Behind a glass door, a steel wall angle with its screws and a loose washer, 36 mm across and 3 mm thick, should be hidden by a cover that pushes on from the front and comes off with a finger. From the corner between the cabinet's side and back, the angle is 50 mm high and 2 mm thick; one leg runs 40 mm forward along the side, the other lies on the back and ends in ears that start 59.5 mm from the side and stand 3 mm above and below it. Notches 2 mm deep lie in the top and bottom edges of the forward leg, 13 to 19 mm from the back, the underside of the cabinet's top board is 30 mm above the angle's mid-height, and 100,000 covers are wanted a year.

Pushing on from the front means the catches must ride over the angle's edges and drop into its notches. I mould the cover in ABS with 2 mm walls and draw it from the tool along the cabinet's width. The barbs then become straight ridges over the full length, with no undercut.

Each barb reaches 0.7 mm into its notch. Its rear flank is shallow for pushing on, and its front flank slopes at 45 degrees, so a pull releases it. A notch 24 mm wide and 10 mm deep in the end wall gives the finger a hold.

The cover is 59 mm long and sits between side and ears with 0.25 mm at each end. It clears the angle by 0.75 mm above and below at the side; the 0.5 degree draft takes that to about 0.2 mm at the far end. At 55.5 mm high it stays 2 mm below the cabinet's top board.

CAD program (CadQuery, mm):

```python
"""Bracket cover. Hides the bracket up to its ears. Its barbs slope both ways, so that a finger in the notch of its end wall draws it off.

x runs along the bracket's height from its middle, y from the cabinet's front edge to the back at y = 191, and z along the cabinet's width from the cover's open end at the side.
"""

import cadquery as cq

GROOVE_Y = 191
BRACKET_FRONT = 151
BRACKET_T = 2
BRACKET_H = 50
EAR_X = 59.5
NOTCH_Y = 172
COVER_T, COVER_BARB, COVER_PLAY, COVER_DRAFT, COVER_GRIP = 2, 0.7, 0.25, 0.5, (24, 10)
COVER_L, COVER_ROOM = EAR_X - 2 * COVER_PLAY, 3 * COVER_PLAY
COVER_EDGE, COVER_FRONT, COVER_TIP = BRACKET_H / 2 + COVER_ROOM, BRACKET_FRONT - COVER_ROOM, GROOVE_Y - 0.1


def cover_block():
    """The cover's outside. It is open to the side at z = 0."""
    width, depth = 2 * (COVER_EDGE + COVER_T), COVER_TIP - COVER_FRONT + COVER_T
    outline = (
        cq.Sketch()
        .push([(0, COVER_TIP - depth / 2)])
        .rect(width, depth)
        .reset()
        .vertices("<Y")
        .fillet(1.5 * COVER_T)
    )
    return cq.Workplane("XY").placeSketch(outline).extrude(COVER_L, taper=COVER_DRAFT)


edge, barb, inside = COVER_EDGE, BRACKET_H / 2 - COVER_BARB, GROOVE_Y - BRACKET_T

side = [(edge, COVER_FRONT), (edge, NOTCH_Y - COVER_ROOM), (barb, NOTCH_Y + COVER_BARB),
        (barb, NOTCH_Y + 1.5), (edge, NOTCH_Y + 4.5), (edge, inside), (edge + 2, inside + 4)]
points = [cq.Vector(x, y, 0) for x, y in side + [(-x, y) for x, y in reversed(side)]]
room = (
    cq.Sketch()
    .face(cq.Wire.makePolygon(points, close=True))
    .vertices("<Y")
    .fillet(COVER_T / 2)
)
cover = cover_block().cut(
    cq.Workplane("XY").placeSketch(room).extrude(COVER_L + 1, taper=COVER_DRAFT)
)

wall_depth = inside - COVER_FRONT
wall_origin = (0, inside - COVER_PLAY, COVER_L - COVER_T)
grip = (
    cq.Workplane("XY", origin=wall_origin)
    .rect(COVER_GRIP[0], 2 * COVER_GRIP[1])
    .extrude(COVER_T)
    .edges("|Z")
    .fillet(5)
)
end_wall = (
    cq.Workplane("XY", origin=wall_origin)
    .center(0, -wall_depth / 2)
    .rect(2 * edge, wall_depth)
    .extrude(COVER_T)
    .cut(grip)
)

result = cover.union(end_wall)
```
